- Last gear of a small toy wheel drive. It carries the wheel's axle and is the axle's only bearing.
- Distances run along the axle from the lid's outer face.
- Bearing holes, both 6.15 mm: in the ABS lid from 0 to 1.6, in the ABS case from 12.6 to 14.2.
- Driven by a polyamide pinion: 10 teeth, module 0.5, profile shift +0.5, teeth from 2.1 to 5.8, shafts 12 mm apart. Reduction 3.8 to 1. The pinion is in one piece with a wheel, 15.6 mm across, that lies from 5.8 to 8.8 and comes within 4.2 mm of the axle's centre line.
- Axle: steel hexagon, 3 mm across flats, inner end at 1.4. It must not work loose or push through.
- The wheel's hub starts at 15.2.
- 4 N of weight acts at 21.9. Torque is 0.03 N m running and 0.1 N m stalled, at 200 rpm, greased.
- 200,000 a year.

Gear and bearing in one piece call for a plastic that slides well on ABS and differs from the polyamide pinion, so it is moulded acetal.

The ratio gives 38 teeth, shifted by -0.5 to match the pinion, on a 3 mm face. A stall puts 0.1 / 0.0095 = 10.5 N on them. Journals of 6 mm leave 0.15 mm of play. The overhung wheel loads the outer one with 4 x 20.85 / 12.35 = 6.8 N, or 0.7 MPa over 1.6 mm. Shoulders of about 7.5 mm stand 0.2 mm off lid and case and take the end thrust.

The hexagonal seat is blind, with a 1.2 mm floor that the axle bottoms on. It is 0.08 mm tight over its inner 5 mm, then opens slightly toward the mouth, so the axle starts easily. A ring groove thins the web to 1.6 mm. The outer end stops at 14.6, clear of the wheel's hub.

CAD program (FreeCAD, mm):

```python
"""Axle gear.  The axle bottoms in it.  z runs outward from the toy's middle plane; the lid's outer face is at z = 22.6."""

import math
import FreeCAD as App
import Part
from FreeCAD import Vector

def tan(degrees):
    return math.tan(math.radians(degrees))


RIB_DRAFT = 0.6
HEX = 3
MODULE, SHIFT, BACKLASH, FACE = 0.5, 0.5, 0.1, 3
WHEEL_TOOTH = (1.1, 1.25)  # addendum and dedendum in modules: the contact ratio stays over 1.1 with all the play taken up
STAGES = [(8, 32), (10, 30), (10, 38)]  # from the motor to the axle: 45.6 to 1, so 9000 rpm gives 0.35 m/s
LID_FACE, CASE_FLOOR, MOTOR_FACE = 24.2, 35.2, 36.8  # from the middle plane
STAGE_AT = [31.8, 28.4, 25]
JOURNAL_D = 6
AXLE_AT = 24


def panel(points):
    return Part.Face(Part.makePolygon([Vector(*p) for p in [*points, points[0]]]))


def turned(profile):
    """A profile (radius, z) turned about the z axis."""
    return panel([(r, 0, z) for r, z in profile]).revolve(Vector(0, 0, 0), Vector(0, 0, 1), 360)


def polar(r, angle, z):
    return Vector(r * math.cos(math.radians(angle)), r * math.sin(math.radians(angle)), z)


def gear_face(teeth, z):
    """Involute teeth of a wheel, shifted in and thinned by the backlash."""
    r, pressure = MODULE * teeth / 2, math.radians(20)
    addendum, dedendum = WHEEL_TOOTH
    base, root, tip = r * math.cos(pressure), r - MODULE * (SHIFT + dedendum), r + MODULE * (addendum - SHIFT)

    def involute(a):
        return math.tan(a) - a

    def half(at):
        return math.degrees((math.pi / 2 - 2 * SHIFT * math.tan(pressure) - BACKLASH / MODULE) / teeth
                            + involute(pressure) - involute(math.acos(min(base / at, 1))))

    def point(at, side, n):
        return polar(at, n * 360 / teeth + side * half(at), z)

    middle, edges = (base + tip) / 2, []
    for k in range(teeth):
        edges += [
            Part.LineSegment(point(root, -1, k), point(base, -1, k)).toShape(),
            Part.Arc(point(base, -1, k), point(middle, -1, k), point(tip, -1, k)).toShape(),
            Part.LineSegment(point(tip, -1, k), point(tip, 1, k)).toShape(),
            Part.Arc(point(tip, 1, k), point(middle, 1, k), point(base, 1, k)).toShape(),
            Part.LineSegment(point(base, 1, k), point(root, 1, k)).toShape(),
            Part.LineSegment(point(root, 1, k), point(root, -1, (k + 1) % teeth)).toShape(),
        ]
    return Part.Face(Part.Wire(edges))


def toothed(teeth, z0, z1):
    return gear_face(teeth, z0).extrude(Vector(0, 0, z1 - z0))


def axle_seat(end, grip, mouth):
    """Grips the hexagon from end to grip, and opens with draft and a lead-in toward mouth."""
    lead, draft = mouth - 0.4, (mouth - grip) * tan(RIB_DRAFT)
    levels = [(end, 0), (grip, 0), (lead, draft), (mouth, draft + 0.2)]
    rings = [[polar((HEX - 0.08 + 2 * wider) / math.sqrt(3), 60 * k, z) for k in range(6)] for z, wider in levels]
    walls = [panel([a[k - 1], a[k], b[k], b[k - 1]]) for a, b in zip(rings, rings[1:]) for k in range(6)]
    solid = Part.Solid(Part.Shell([panel(rings[0][::-1]), *walls, panel(rings[-1])]))
    if solid.Volume < 0:
        solid.reverse()
    return solid


at, r = STAGE_AT[2], JOURNAL_D / 2
gear = toothed(STAGES[2][1], at, at + FACE)
hub = turned([(0, LID_FACE - 1.4), (r - 0.3, LID_FACE - 1.4), (r, LID_FACE - 1.1), (r, LID_FACE + 0.2), (r + 0.8, LID_FACE + 0.2), (r + 0.8, at + FACE), (r + 0.7, CASE_FLOOR - 0.2), (r, CASE_FLOOR - 0.2),
              (r, MOTOR_FACE + 0.1), (r - 0.3, MOTOR_FACE + 0.4), (0, MOTOR_FACE + 0.4)])
gear = gear.fuse(hub).removeSplitter()
gear = gear.cut(turned([(4.2, at + FACE), (4.3, at + 1.6), (7, at + 1.6), (7.1, at + FACE)]))
gear = gear.cut(axle_seat(AXLE_AT, at + FACE + 1, MOTOR_FACE + 0.4))

result = gear.removeSplitter()
Part.show(result)
```
